- Closes the bottom of a table leg and passes the machine's weight to a levelling foot.
- The leg is mild steel square tube, 50 mm outside, 44 mm inside, with 4.5 mm outer corners.
- Datum: the leg's centreline. The foot's M12 stud stands on it, with a nut 18 mm across flats under the plate.
- Worst load: 2 kN upwards from the stud, when a 400 kg machine rocks on two feet.
- Nothing may stick out beyond the leg, where shoes and brooms pass.
- Needed: 40 a year, for a dry hall.

The stud pushes at the middle of a 44 mm opening, so thickness is the real choice. Treated as a simple strip, the plate sees 2,000 x 44 / 4 = 22,000 N mm. Beside the 12 mm hole, 38 mm of width is left. At 10 mm thick its section modulus is 633 mm³ and the stress 35 MPa, far below the 235 MPa yield of S235.

The outline copies the leg: 50 mm square with 4.5 mm corners, so nothing protrudes. Mild steel welds to the tube.

Laser cutting gives the rounded square without tooling. The central hole is drilled and tapped in a jig, which keeps the stud on the leg's centreline.

The model, in CadQuery:

```python
"""Foot plate."""

import cadquery as cq

TUBE = 50
TUBE_WALL = 3
FOOT_PLATE_T = 10
FOOT_THREAD = 12

result = (
    cq.Workplane("XY")
    .rect(TUBE, TUBE)
    .extrude(FOOT_PLATE_T)
    .edges("|Z")
    .fillet(1.5 * TUBE_WALL)
    .faces(">Z")
    .workplane(origin=(0, 0, FOOT_PLATE_T))
    .hole(FOOT_THREAD)
)
```
